Inside an encoder, one part must keep dust off the glass disc, carry the main circuit board and hold the light source over the disc's track.

It stands on a metal deck, our zero, in a recess 67 mm across. The board's underside is at 13 mm. Three M2.5 screws pass through board and part at radius 29, at 60, 180 and 300 degrees; they are set with thread locker and must stay tight. The disc is 46 mm across, its upper face at 6.5. A detector board fills the sector between ±51 degrees out to radius 31.3, up to 3.5 mm high. The light source is soldered to the board at radius 20, 0 degrees: 3 mm across, 5.2 long, with a 3.8 mm collar, 1 mm thick, against the board. It must not lean.

Quantity: 20,000 a year.

The screws clamp straight through this part, so the plastic must neither creep much nor crack from thread locker. Glass-filled PBT suits both, and one moulding does all three jobs.

The wall is a ring 66.8 mm across and 13 high, 1.4 mm thick at the top. Draft thins it to 1.1 at the foot, and leaves it outside the detector board. Three 7 mm bosses merge with it and take the clamp. Their inner edges stay 2.5 mm away from the disc, and they miss the detector board's sector.

An arm 8 mm wide and 4 deep reaches in from the wall at the top. Its 3.2 mm hole guides the light source over most of its length, and a 4 mm recess, 1 mm deep, takes the collar. The arm's underside is 2.5 mm above the disc. The screws' holes, like the walls, have 0.6 degrees of draft.

The model, in CadQuery:

```python
"""Emitter ring. Keeps dust from the disc, carries the main board, and holds the emitter over the track."""

from math import cos, radians, sin, tan
import cadquery as cq

DRAFT = 0.6
CLEAR = {2: 2.4, 2.5: 2.9, 3: 3.4, 4: 4.5, 6: 6.6}


def slope(length, angle=DRAFT):
    return length * tan(radians(angle))


TRACK_R = 20
RING_R, RING_T, RING_H, RETAINER_W, RETAINER_T = 33.4, 1.4, 13, 8, 4
BOARD_SCREWS = [(29 * cos(radians(a)), 29 * sin(radians(a))) for a in (60, 180, 300)]

lean, inside = slope(RING_H), RING_R - RING_T

# The top face, looking down into the part
top = cq.Workplane(cq.Plane(origin=(0, 0, RING_H), xDir=(1, 0, 0), normal=(0, 0, -1)))

x0, x1 = TRACK_R - RETAINER_W / 2, inside + 0.6
retainer = (
    cq.Sketch()
    .push([((x0 + x1) / 2, 0)])
    .rect(x1 - x0, RETAINER_W)
    .reset()
    .vertices()
    .fillet(1.5)
)

part = (
    cq.Workplane("XZ")
    .polyline([(inside + lean, 0), (RING_R - lean, 0), (RING_R, RING_H), (inside, RING_H)])
    .close()
    .revolve(360, (0, 0), (0, 1))
)

# Board bosses and emitter retainer, narrowing downward
part = part.copyWorkplane(top).pushPoints(BOARD_SCREWS).circle(7 / 2).extrude(RING_H, taper=DRAFT)
part = part.union(top.placeSketch(retainer).extrude(RETAINER_T, taper=DRAFT))

# Board screw holes
part = (
    part.copyWorkplane(top)
    .pushPoints(BOARD_SCREWS)
    .circle(CLEAR[2.5] / 2 + lean)
    .cutBlind(RING_H, taper=DRAFT)
)

# Stepped emitter hole
part = part.copyWorkplane(top).pushPoints([(TRACK_R, 0)]).circle(3.2 / 2).cutBlind(RETAINER_T)
part = part.copyWorkplane(top).pushPoints([(TRACK_R, 0)]).circle(4 / 2).cutBlind(1)

result = part
```
